- The pivot on which a cart's rocker, with both casters, swings 1 degree each way.
- Datum: the pin's middle.
- Two split saddles, 25 wide, centred 180 to each side, clamp it to the frame. They are bored to suit the pin.
- The rocker turns on it in two bronze bushes with graphite plugs, bore 50. Each reaches from 211 to 246 from the middle.
- A 70 mm end washer, 15 thick, with an M16 x 45 bolt at each end keeps the rocker on. The rocker needs about 1 mm of float at each end.
- Loads: up to 36 kN down on one bush, and 17.3 kN along the pin when the casters meet a sill.
- Never greased. 120 a year.

The bushes call for a plain 50 mm pin. From the saddle's middle to the bush's middle is 48.5 mm, so 36 kN bends it with 1.75 kN m, or 143 MPa. C45 bears that, and a heat-treated alloy would gain nothing. Bush pressure is 36,000 / (50 x 35) = 21 MPa.

I grind the whole length to 49.92. That leaves 0.08 mm of play in the bushes, and the ground surface suits dry bronze. With one diameter throughout, the pin slides into the rocker from either end. That is done on the bench, since the cart leaves only 53 mm free beyond one end of the pin and 42 mm beyond the other. Rocker and pin then go up into the open saddles together, and the saddles' caps are screwed on from below.

The length is 494, so each end stands 1 mm beyond its bush. The end washers clamp against the pin and not the bush, and the rocker keeps its float. Each end is tapped M16, 35 deep; the bolt uses 30 of that. The push along the pin reaches the frame through the saddles' grip, so it needs no groove or shoulder. Bright bar is sawn, faced, chamfered 1.5, tapped, ground and blackened.

The model, in build123d:

```python
"""Rocker pin."""

import math
from build123d import *

END_THREAD = 35
ROCKER_W = 420
ROCKER_T = 20
PIVOT_D = 50
PIVOT_PLAY = 0.08
PIVOT_FLOAT = 1
PIVOT_FLANGE = (75, 5)
BOSS_T = 11
PITCH = {3: 0.5, 4: 0.7, 5: 0.8, 6: 1, 8: 1.25, 10: 1.5, 12: 1.75, 16: 2}  # ISO 261, coarse


def contour(steps):
    """(radius, z) along a turned surface given as (diameter, z) or (diameter, z, chamfer); a chamfer at either end breaks the edge to that end's face."""
    points = []
    for k, (d, z, *edge) in enumerate(steps):
        if not edge:
            points.append((d / 2, z))
            continue
        size = edge[0]  # at an end, + breaks an outside edge and - the mouth of a bore
        before = (steps[k - 1][0] / 2, steps[k - 1][1]) if k else (d / 2 - size, z)
        after = (steps[k + 1][0] / 2, steps[k + 1][1]) if k + 1 < len(steps) else (d / 2 - size, z)
        for r, h in (before, after):
            far = math.hypot(r - d / 2, h - z)
            points.append((d / 2 + (r - d / 2) * abs(size) / far, z + (h - z) * abs(size) / far))
    return points


def turned(outside, inside=None):
    """A piece turned about z; both surfaces are listed with z rising."""
    bore = contour(inside) if inside else [(0, outside[0][1]), (0, outside[-1][1])]
    with BuildPart() as piece:
        with BuildSketch(Plane.XZ):
            Polygon(*contour(outside), *reversed(bore), align=None)
        revolve(axis=Axis.Z)
    return piece.part


def tap_drill(d):
    return round(d - PITCH[d] + 0.01, 1)


def blind_hole(d, depth, core, core_depth):
    """A tapped or reamed hole down from z = 0, with the drilled hole and its point below."""
    return turned([(0.01, -core_depth - 0.3 * core), (core, -core_depth), (core, -depth), (d, -depth), (d, 0)])


def tapped(d, depth):
    return blind_hole(d, depth, tap_drill(d), depth + 3 * PITCH[d])


PIN_D = PIVOT_D - PIVOT_PLAY
BOSS_AT = ROCKER_W / 2 + ROCKER_T
PIN_END = BOSS_AT + BOSS_T + PIVOT_FLANGE[1] + PIVOT_FLOAT
ROCKER_PIN = [(PIN_D, -PIN_END, 1.5), (PIN_D, PIN_END, 1.5)]
steps = ROCKER_PIN

with BuildPart() as pin:
    add(turned(steps))
    with Locations((0, 0, steps[-1][1]), Location((0, 0, steps[0][1]), (180, 0, 0))):
        add(tapped(16, END_THREAD), mode=Mode.SUBTRACT)

result = pin.part
```
